- Toothed pulley for the two small belt drives in a robot's forearm. Motor and driven shaft turn at the same speed, so all four are alike: 12,000 a year.
- Belt: HTD, 3 mm pitch, 6 mm wide. Its middle runs 10 mm from the face where the pulley starts.
- Shaft: 8 mm, with a flat 3.5 mm from its axis. One shaft reaches only 11 mm in and carries a 7 mm screw head on its end.
- Up to 1.1 N m with frequent reversal, and about 6,300 rpm. No play may develop.
- On the motors, the belt also needs side discs 1 mm thick, one on each side of the teeth.
- Room: 40 mm diameter, 18 mm long. Dry, closed pocket.
- On the driven shafts, the pulley starts right against a ball bearing. Its inner ring, 19 mm across, turns with the shaft; the rest stands still.

At 12,000 a year I don't want to cut teeth one pulley at a time. The teeth come with the bar: 6061-T6 is extruded with the groove profile, drawn through a second die to size, sawn, and turned down at both ends. Straight from the press, its diameter could be 0.2 mm or more off, and a pulley of this size is allowed less than 0.1 mm.

Sharp edges where the grooves meet the outside would fray the belt. The dies therefore round the tooth tips to 0.28 mm; the HTD profile has about 0.3 mm.

Thirty teeth give a pitch diameter of 28.65 mm, so 1.1 N m pulls the belt with about 77 N. The toothed band is 8 mm wide, from 6 to 14 mm, which centres the belt at 10 mm. Both ends are turned to 19 mm, and a disc can be pressed on against either side of the band. The longer hub's chamfer leaves a face of 18 mm, which touches only the bearing's inner ring.

Reversing torque would loosen a pulley held by friction alone. The bore is therefore broached to the shaft's D shape, and the flat carries the torque. Two M3 set screws in the longer hub, at 135° and 225°, press flat on flat from behind. The D bore runs right through, so the 7 mm screw head just fits inside it, if it is a plain one without knurling.

The part in build123d (millimetres):

```python
"""Pulley."""

import math
from collections import namedtuple
from functools import cache
from build123d import *

Holes = namedtuple("Holes", "name side spots d top depth kind", defaults=["drill"])
Round = namedtuple("Round", "outer inner", defaults=[()])
PITCH = {3: 0.5, 4: 0.7, 5: 0.8, 6: 1, 8: 1.25, 10: 1, 12: 1.75, 16: 2, 20: 1.5, 30: 1.5, 36: 1.5}  # M10 and M20 to M36 are fine threads
LEAD_IN = 0.5
SLIP = 0.04
PULLEY_TEETH = 30
PULLEY_D = 27.9
PULLEY = Round([(19, 6), (PULLEY_D, 14), (19, 15)], [(6.8, 15)])
PULLEY_SHAFT, SHAFT_FLAT, SET_SCREW_Z, SET_SCREW_ANGLES = 8, 3.5, 2.5, (135, 225)


def point(side, level, spot=(0, 0)):
    u, v = spot[:2]
    return Vector({"X": (level, u, v), "Y": (u, level, v), "Z": (u, v, level)}[side[-1]])


def way(side):
    return -1 if side[0] == "-" else 1


def on(side, level, spot=(0, 0), turn=0):
    """A place whose z points to that side."""
    return Plane(point(side, level, spot), point(side, 0, (1, 0)), point(side, way(side))).location * Rot(0, 0, turn)


def neighbours(corners):
    """Each corner with its radius and the directions in which the outline comes and goes."""
    for before, here, after in zip([corners[-1], *corners], corners, [*corners[1:], corners[0]]):
        p = Vector(here[:2])
        yield p, here[2], (p - Vector(before[:2])).normalized(), (Vector(after[:2]) - p).normalized()


def corner_arcs(corners):
    """Start, middle and end of each rounded corner."""
    arcs = []
    for p, radius, come, go in neighbours(corners):
        half = math.acos(max(-1, min(1, come.dot(go)))) / 2
        leg = radius * math.tan(half)
        middle = p + (go - come).normalized() * radius * (1 / math.cos(half) - 1) if radius else p
        arcs.append([(q.X, q.Y) for q in (p - come * leg, middle, p + go * leg)])
    return arcs


def outline(corners, side="Z", level=0):
    """The sketch through corners (u, v, radius)."""
    arcs = [[point(side, level, spot) for spot in arc] for arc in corner_arcs(corners)]
    edges = []
    for arc, following in zip(arcs, [*arcs[1:], arcs[0]]):
        if (arc[0] - arc[2]).length > 1e-6:
            edges.append(Edge.make_three_point_arc(*arc))
        if (arc[2] - following[0]).length > 1e-6:
            edges.append(Edge.make_line(arc[2], following[0]))
    return Face(Wire(edges))


def spun(corners, place=Location(), mode=Mode.ADD):
    """Revolves corners (r, z) or (r, z, radius) about the z of a place."""
    with BuildPart() as feature:
        revolve(outline([(*c, 0)[:3] for c in corners], "Y"), Axis.Z)
    add(place * feature.part, mode=mode)


CENTRE = ((0, 0),)


def tap_drill(d):
    return round(d - PITCH[d], 1)


def hole_section(cut):
    """Half the section of a hole, downward from its mouth. A tapped hole is drilled 2.5 pitches deeper than its thread."""
    r, depth = cut.d / 2, cut.depth
    if cut.kind == "tap":
        core, drilled = tap_drill(cut.d) / 2, depth + 2.5 * PITCH[cut.d]
        return [(0, 0), (r, 0), (r, -depth), (core, -depth), (core, -drilled), (0, -drilled - core * math.tan(math.radians(20)))]
    return [(0, 0), (r, 0), (r, -depth), (0, -depth - r * math.tan(math.radians(20)) * (cut.kind != "counterbore"))]


def slanted_holes(cut, places):
    """Cuts a pattern of holes, given from +Z, at each of these places."""
    for place in places:
        for spot in cut.spots:
            spun(hole_section(cut), place * on("+Z", cut.top, spot, 11), Mode.SUBTRACT)


def flatted_bore(d, flat, length):
    with BuildSketch(mode=Mode.PRIVATE) as bore:
        Circle(d / 2 + SLIP / 4)
        split(bisect_by=Plane.YZ.offset(flat + SLIP / 4), keep=Keep.BOTTOM)
    extrude(bore.sketch, length, mode=Mode.SUBTRACT)


def contour(steps, hand, sharp=()):
    """One side of a turned piece from z = 0, its outer corners chamfered. hand: 1 outside, -1 inside."""
    line, start = [], 0
    for k, (d, end) in enumerate(steps):
        for z, other, inward in ((start, k - 1, 1), (end, k + 1, -1)):
            rise = hand * (d - steps[other][0]) / 2 if 0 <= other < len(steps) else math.inf
            lead = LEAD_IN if d and rise >= 1 and end - start >= 2 and d not in sharp else 0
            line += [(d / 2 - hand * lead, z), (d / 2, z + inward * lead)][::inward] if lead else [(d / 2, z)]
        start = end
    return line


def turned(piece, sharp=()):
    inner = piece.inner or [(0, piece.outer[-1][1])]
    spun(contour(piece.outer, 1, sharp) + contour(inner, -1, sharp)[::-1])


SET_SCREW_TAP = Holes("set screw", "+Z", CENTRE, 3, PULLEY.outer[0][0] / 2, 7, "tap")
SET_SCREW_WAYS = [Rot(0, 0, angle) * on("+X", 0, (0, SET_SCREW_Z)) for angle in SET_SCREW_ANGLES]
PULLEY_GROOVE_R, PULLEY_GROOVE_D = PULLEY_D / 2 - 0.35, 1.9  # HTD 3M grooves, 1.3 deep
PULLEY_TIP_R = 0.28  # spares the belt, and just fits on the grooves' straight walls


@cache
def make_pulley():
    with BuildPart() as part:
        turned(PULLEY._replace(inner=()), sharp=[PULLEY_D])
        flatted_bore(PULLEY_SHAFT, SHAFT_FLAT, PULLEY.outer[-1][1])
        with BuildSketch():
            with PolarLocations(PULLEY_GROOVE_R + 1, PULLEY_TEETH):
                SlotCenterToCenter(2, PULLEY_GROOVE_D)
        extrude(amount=15, mode=Mode.SUBTRACT)
        # Only the tooth tips lie at the full diameter, two edges for each tooth
        tips = [edge for edge in part.edges().filter_by(Axis.Z) if math.hypot(edge.center().X, edge.center().Y) > PULLEY_D / 2 - 0.1]
        fillet(tips, PULLEY_TIP_R)
        slanted_holes(SET_SCREW_TAP, SET_SCREW_WAYS)
    return part.part


result = make_pulley()
```
